Closing the back of a clip-on current sensor is this part's job, and it also holds the rear end of the jaw's hinge. Measured from the underside and the middle of the cable space, the front case half, of flame-retardant polycarbonate, ends in a 1.2 mm rim 4.1 mm behind the middle, 33.2 wide with its deck 29.5 up, and between the core's legs that deck runs on to 5.8; those legs, with their tape, stand 10.55 to 14.55 to each side and reach 4.65 behind the middle, and the shut jaw's rear face lies at 5.85; the hinge stub is 2.3 mm across, 14.6 to the right and 55.6 up, and ends 7.6 behind the middle; a coil spool of 10.9 radius has its axis 14.6 up; and a 1 mm board lies 3.6 up with its rear edge at 11.2. The joint must be permanent, the open jaw's stub may bring 50 N, a 2.5 mm cable tie needs a hold at the back, the air reaches 70 °C, and 50,000 are needed a year.

A permanent joint with no access to the circuit points to ultrasonic welding, so the cover is moulded in flame-retardant polycarbonate. Ridges 0.45 mm wide and 0.3 high on the rim and the deck's edge melt first and make the weld.

The back wall's inner face lies 11.4 mm behind the middle. That leaves 0.5 mm to the spool and 0.2 mm to the board.

Two small forks hold the board's rear edge. Their slots flare to about 2 mm at the mouth, because the board is out of sight when the cover goes on.

The hinge post has a blind socket of 2.5 mm, 1.9 deep, for the stub. Post, forks and chamber all draw along the cable's axis; only the tie hook needs a slide. Behind its lip the hook leaves 2.7 mm for the tie.

CAD program (FreeCAD, mm):

```python
"""Cover."""

import math

import FreeCAD as App
import Part
from FreeCAD import Vector

WALL, DRAFT, EDGE, SMALL_EDGE, PLAY = 1.2, 0.5, 0.5, 0.3, 0.1
WINDOW = 21
SIDE, FACE, BEVEL, KEEL, KEEL_ANGLE = 16.6, 12.6, 5.3, 3.3, 10
DECK, SEAM, DECK_SEAM = 29.5, 4.1, 5.8
POST_X, POST_IN, POST_OUT, POST_FOOT, POST_TOP = WINDOW / 2, 6, 7.3, DECK - 3, 47.9
KERB_X, KERB_TOP, RIB_X, RIB_TOP = 9.2, 30.8, 12, 41.5
COLUMN_X, COLUMN_OUT, HEAD_Z, HEAD_TOP = 12.6, 9.3, 54, 58
LATCH_WALL_TOP, HINGE_WALL_TOP = 40.2, 52.7
LEAD_IN = 0.6
LEAD_IN_L = 1
PIVOT_X = 14.6
PIVOT_Z = 55.6
SOCKET_D = 2.5
STUB_L = 1.6
HOOK_W, HOOK_OUT, HOOK_DROP, HOOK_T, HOOK_LIP = 4.8, 3.8, 4.1, 1.6, 1.1  # takes a cable tie 2.5 wide
EJECTOR_AT = (-13.8, 44.1)
EJECTOR_D = 3.5
SLOT_Z = 39
SLOT_L = 11
TONGUE_IN = 14.7
RIDGE_W, RIDGE_H = 0.45, 0.3  # energy director of the cover's ultrasonic weld
CORE_IN = 10.7
CORE_W = 9
CORE_TAPE_T = 0.15
CORE_ROOM = CORE_W / 2 + CORE_TAPE_T + PLAY
BOARD_Z = 3.6
BOARD_T = 1
BOARD_BACK = FACE - WALL - 2 * PLAY
FORK_X = 3.5


def shrink(outline, d):
    """The corners of an outline in x and z after all its sides move in by d."""
    points = [Vector(x, 0, z) for x, z in outline]
    following = points[1:] + points[:1]
    if sum(a.x * b.z - b.x * a.z for a, b in zip(points, following)) < 0:
        d = -d
    moved = []
    for i, b in enumerate(points):
        u = (b - points[i - 1]).normalize()
        v = (following[i] - b).normalize()
        k = d / (1 + u.dot(v))
        moved.append((b.x - k * (u.z + v.z), b.z + k * (u.x + v.x)))
    return moved


def draw(outline, y0, y1, angle=DRAFT):
    """Extrudes an outline in x and z from y0 to y1, narrowing by the draft angle."""
    end = shrink(outline, abs(y1 - y0) * math.tan(math.radians(angle)))
    wires = [Part.makePolygon([Vector(x, y, z) for x, z in o + o[:1]]) for o, y in ((outline, y0), (end, y1))]
    return Part.makeLoft(wires, True, True)


def pad(x0, x1, z0, z1):
    """A rectangle between two corners."""
    return [(x0, z0), (x1, z0), (x1, z1), (x0, z1)]


def rounded_pad(x0, x1, z0, z1, y, low, high):
    """A rectangle at y, with one radius for its low corners and one for its high ones."""
    corners = [
        (x0 + low, z0 + low, low, 180),
        (x1 - low, z0 + low, low, 270),
        (x1 - high, z1 - high, high, 0),
        (x0 + high, z1 - high, high, 90),
    ]
    arcs = []
    for x, z, r, start in corners:
        angles = [math.radians(start + a) for a in (0, 45, 90)]
        arcs.append([Vector(x + r * math.cos(a), y, z + r * math.sin(a)) for a in angles])
    edges = []
    for arc, following in zip(arcs, arcs[1:] + arcs[:1]):
        edges.append(Part.Arc(*arc).toShape())
        edges.append(Part.LineSegment(arc[2], following[0]).toShape())
    return Part.Wire(edges)


def profile(outline, x0, x1):
    """Extrudes an outline in y and z from x0 to x1."""
    wire = Part.makePolygon([Vector(x0, y, z) for y, z in outline + outline[:1]])
    return Part.Face(wire).extrude(Vector(x1 - x0, 0, 0))


def both_sides(right):
    """The corners of a symmetric outline, from those of its right half."""
    return right + [(-u, v) for u, v in reversed(right)]


def block(xs, ys, zs):
    """A box between two values of x, of y and of z."""
    size = [abs(b - a) for a, b in (xs, ys, zs)]
    return Part.makeBox(*size, Vector(min(xs), min(ys), min(zs)))


def end_face(shape):
    """The rearmost face."""
    return max(shape.Faces, key=lambda f: f.CenterOfMass.y)


def lean(y):
    """What the draft takes off a wall between the seam and y."""
    return abs(y - SEAM) * math.tan(math.radians(DRAFT))


def hull(y1, top, inset):
    """A tapering length of case with a shallow V underside."""
    half = SIDE - inset
    right = [
        (KEEL, inset),
        (half, inset + (half - KEEL) * math.tan(math.radians(KEEL_ANGLE))),
        (half, top - inset),
    ]
    return draw(both_sides(right), SEAM, y1)


def chamber(top, inset=0):
    """The bevelled body from the seam to the back."""
    face, corner = FACE - inset, SIDE - BEVEL - inset * math.tan(math.radians(22.5))
    s = hull(face, top, inset)
    for k in (-1, 1):
        corners = [(corner, face), (corner + 10, face - 10), (corner + 20, face), (corner + 10, face + 10), (corner, face)]
        bevel = Part.makePolygon([Vector(k * x, y, 0) for x, y in corners])
        s = s.cut(Part.Face(bevel).extrude(Vector(0, 0, top)))
    edges = [
        e for e in s.Edges
        if abs(e.tangentAt(e.FirstParameter).z) > 0.99 and abs(e.CenterOfMass.y - SEAM) > 1
    ]
    return s.makeFillet(1 - inset / 2, edges)


def board_guide(x0, x1, root, mouth):
    # A rib with a flared slot for the board's edge
    throat, half, middle = mouth + 0.8, BOARD_T / 2 + PLAY / 2, BOARD_Z + BOARD_T / 2
    slot = [(root, half), (throat, half + (root - throat) * math.tan(math.radians(DRAFT))), (mouth, half + 0.5)]
    slot = [(y, middle + z) for y, z in slot] + [(y, middle - z) for y, z in reversed(slot)]
    rib = draw(pad(x0, x1, 0, BOARD_Z + BOARD_T + 1.4), root, mouth)
    return rib.cut(profile(slot, -SIDE, SIDE))


def case_room():
    # The hollow of a case half, less the ribs that stand in it
    room = chamber(DECK, WALL)
    for k in (-1, 1):  # forks for the board's rear edge
        room = room.cut(board_guide(k * FORK_X, k * (FORK_X + 1), FACE - WALL, BOARD_BACK - 1.6))
    return room


def case_corings():
    # Channels for the core's legs, the hollow of the hinge post and the pivot socket
    mouth = POST_X - PLAY / 2
    corings = [draw(pad(k * mouth, k * (SIDE - WALL), POST_FOOT, HEAD_Z), SEAM, POST_IN) for k in (-1, 1)]
    corings.append(draw(pad(TONGUE_IN - 1, TONGUE_IN, POST_FOOT, HEAD_Z - 2), POST_IN, COLUMN_OUT - 1.6))
    corings.append(Part.makeCylinder(SOCKET_D / 2, STUB_L + 0.3, Vector(PIVOT_X, POST_IN, PIVOT_Z), Vector(0, 1, 0)))
    return corings


def hinge_post():
    """The tall bevelled post, with the square head that takes the pivot."""
    inner, outer = POST_IN, COLUMN_OUT
    corners = [(COLUMN_X, inner), (SIDE - lean(inner), inner), (SIDE - lean(outer), outer), (COLUMN_X, outer)]
    outline = Part.makePolygon([Vector(x, y, HEAD_Z - 2) for x, y in corners + corners[:1]])
    head = Part.Face(outline).extrude(Vector(0, 0, HEAD_TOP - HEAD_Z + 2))
    edges = [e for e in head.Edges if e.CenterOfMass.z > HEAD_Z and e.CenterOfMass.y > POST_IN + 1]
    head = head.makeFillet(EDGE, edges)
    y0, y1 = inner - 1, outer + 1
    slope = [(y0, HEAD_Z + 0.7 * (y0 - outer)), (y1, HEAD_Z + 0.7 * (y1 - outer)), (y1, HEAD_Z - 5), (y0, HEAD_Z - 5)]
    head = head.cut(profile(slope, COLUMN_X - 1, SIDE + 1))

    column = block((COLUMN_X, SIDE + 1), (SEAM, outer), (DECK - 2, HEAD_Z))
    edges = [
        e for e in column.Edges
        if abs(e.CenterOfMass.x - COLUMN_X) < 0.01 and abs(e.CenterOfMass.y - outer) < 0.01
    ]
    column = column.makeFillet(EDGE, edges).common(chamber(HEAD_TOP))
    return column.fuse(head).removeSplitter()


def latch_post():
    """The thin post that guides the jaw's nose, with its share of the side wall."""
    wall = block((-SIDE - 1, -RIB_X), (SEAM, POST_IN), (DECK - 2, RIB_TOP)).common(chamber(HEAD_TOP))
    outline = rounded_pad(lean(POST_OUT) - SIDE, -POST_X, POST_FOOT, POST_TOP, POST_IN, 1, 1)
    post = Part.Face(outline).extrude(Vector(0, POST_OUT - POST_IN, 0))
    post = post.makeFillet(SMALL_EDGE, end_face(post).Edges)
    lead_in = [
        (POST_IN - LEAD_IN, POST_TOP - 2 * LEAD_IN_L),
        (POST_IN + 2 * LEAD_IN, POST_TOP + LEAD_IN_L),
        (POST_IN - LEAD_IN, POST_TOP + LEAD_IN_L),
    ]
    post = post.cut(profile(lead_in, -SIDE - 1, -POST_X + 1))
    return post.fuse(wall).removeSplitter()


def tie_hook():
    top, root, tip = DECK - lean(FACE), FACE - 0.8, FACE + HOOK_OUT
    d = (tip - root) * math.tan(math.radians(DRAFT))
    hook = Part.makeLoft([
        rounded_pad(-HOOK_W / 2, HOOK_W / 2, top - HOOK_DROP, top, root, 1.5, EDGE),
        rounded_pad(-HOOK_W / 2 + d, HOOK_W / 2 - d, top - HOOK_DROP + d, top - d, tip, 1.5 - d, EDGE - d),
    ], True, True)
    hook = hook.makeFillet(SMALL_EDGE, end_face(hook).Edges)
    return hook.cut(block((-HOOK_W, HOOK_W), (0, tip - HOOK_LIP), (0, top - HOOK_T)))


p = chamber(DECK)
deck = max(p.Faces, key=lambda f: f.CenterOfMass.z)
p = p.makeFillet(EDGE, [e for e in deck.Edges if abs(e.CenterOfMass.y - SEAM) > PLAY])
for part in (hinge_post(), latch_post(), tie_hook()):
    p = p.fuse(part).removeSplitter()
guard = Part.Face(rounded_pad(POST_X, COLUMN_X + 1, POST_FOOT, POST_TOP, POST_IN, 0.8, 0.8))
p = p.fuse(guard.extrude(Vector(0, POST_OUT - POST_IN, 0))).removeSplitter()  # guard beside the hinge leg
p = p.cut(case_room())
p = p.cut(block((-CORE_IN, CORE_IN), (SEAM, DECK_SEAM), (POST_FOOT, DECK))).removeSplitter()
for k, wall_top in ((-1, LATCH_WALL_TOP), (1, HINGE_WALL_TOP)):
    p = p.cut(draw(pad(0, k * (SIDE + 1), wall_top, HEAD_TOP), SEAM, POST_IN))
    kerb = draw(pad(k * KERB_X, k * (CORE_IN + 0.2), DECK - 0.6, KERB_TOP), DECK_SEAM, POST_OUT)
    p = p.fuse(kerb).removeSplitter()
for coring in case_corings():
    p = p.cut(coring)
p = p.removeSplitter()
for k in (-1, 1):  # ribs that set the core's legs
    p = p.fuse(block((k * POST_X, k * RIB_X), (CORE_ROOM, POST_IN), (DECK - WALL, RIB_TOP))).removeSplitter()

# bead up the hinge post's rear edge
p = p.fuse(block((SIDE - 0.9, SIDE - PLAY), (POST_IN, POST_OUT + 0.5), (DECK - WALL, HEAD_Z))).removeSplitter()
# ejector pad
p = p.cut(Part.makeCylinder(EJECTOR_D / 2, 0.15, Vector(EJECTOR_AT[0], POST_IN, EJECTOR_AT[1]), Vector(0, 1, 0)))
for y in (SEAM, DECK_SEAM):  # ridges on the rim and on the deck's edge, drawn as moulded, melt into the housing
    flat = [f for f in p.Faces if f.BoundBox.YLength < 0.01 and abs(f.CenterOfMass.y - y) < 0.01]
    rim = max(flat, key=lambda f: f.Area)
    outline = [(v.X, v.Z) for v in rim.OuterWire.OrderedVertexes]
    ridge = draw(shrink(outline, (WALL - RIDGE_W) / 2), y, y - RIDGE_H, 30)
    p = p.fuse(ridge).removeSplitter()
p = p.cut(block((0, SIDE), (0, SEAM), (SLOT_Z - SLOT_L / 2, SLOT_Z + SLOT_L / 2)))

result = p.removeSplitter()
Part.show(result)
```
